A drone's speed controller has to be carried at the bottom of its metal motor pod and lose its heat there. Please design the carrier; 400 a year.

Origin: centre of the pod's lower rim, x toward the arm. The pod offers two metal bosses, flush with its rim, at y ±18.5, whose inner edges lie at about y ±15.7. Your part lies against them, inside the cap, which is 43.6 wide there. M2 screws pass up into the bosses and also hold the cap.

The controller, 28 by 15 by 6 and 7 g, is taped on top with its middle at x -4.5. It gives off about 4 W in hover at full payload. On two of the four pods a lamp board lies directly underneath, and its socket stands up at x 14. On the other two an antenna lead comes up there. Damp air gets in.

Heat decides this part. A disc of 5052 aluminium, 0.8 thick, takes it from the controller's long sides to the two bosses. Each path is about 8 long and 15 wide, so 4 W shared between them costs some 10 K. A plastic floor would trap that heat.

The disc is 43 across, which leaves 0.3 all round inside the cap. Two holes of 2.3 take the M2 screws.

A slot 9 by 8 at x 14 passes the lamp's socket or the antenna lead. It begins at x 9.5, just where the controller ends, so the whole controller lies on metal. The flat outline is laser-cut and tumbled, and anodising keeps the disc from shorting the lamp board beneath.

The part in FreeCAD (millimetres):

```python
"""Pod floor."""

import FreeCAD as App
import Part
from FreeCAD import Vector

M2_CLEAR = 2.3
POD_SCREW = 18.5
DISC_D = 43
POD_FLOOR_T = 0.8
DISC_SLOT_X = 14
DISC_SLOT = (9, 8)


def posts(d, points, z0, z1):
    """Upright pins or holes."""
    return [Part.makeCylinder(d / 2, z1 - z0, Vector(x, y, z0)) for x, y in points]


def pad(width, length, r, z0, z1, x=0, y=0):
    """A rectangle with round corners, from z0 to z1."""
    box = Part.makeBox(width, length, z1 - z0, Vector(x - width / 2, y - length / 2, z0))
    upright = [e for e in box.Edges if abs(e.BoundBox.ZLength - (z1 - z0)) < 1e-3]
    return box.makeFillet(r, upright)


POD_HOLES = [(0, -POD_SCREW), (0, POD_SCREW)]


def make_pod_floor():
    """Carries the speed controller and leads its heat into the pod. Here z = 0 is the disc's underside; the pod's rim lies at z = 0.8."""
    floor = posts(DISC_D, [(0, 0)], 0, POD_FLOOR_T)[0]
    floor = floor.cut(posts(M2_CLEAR, POD_HOLES, 0, POD_FLOOR_T))
    floor = floor.cut(pad(*DISC_SLOT, 2.5, 0, POD_FLOOR_T, DISC_SLOT_X, 0))  # the lamp board's socket stands through it
    return floor.removeSplitter()


result = make_pod_floor()
Part.show(result)
```
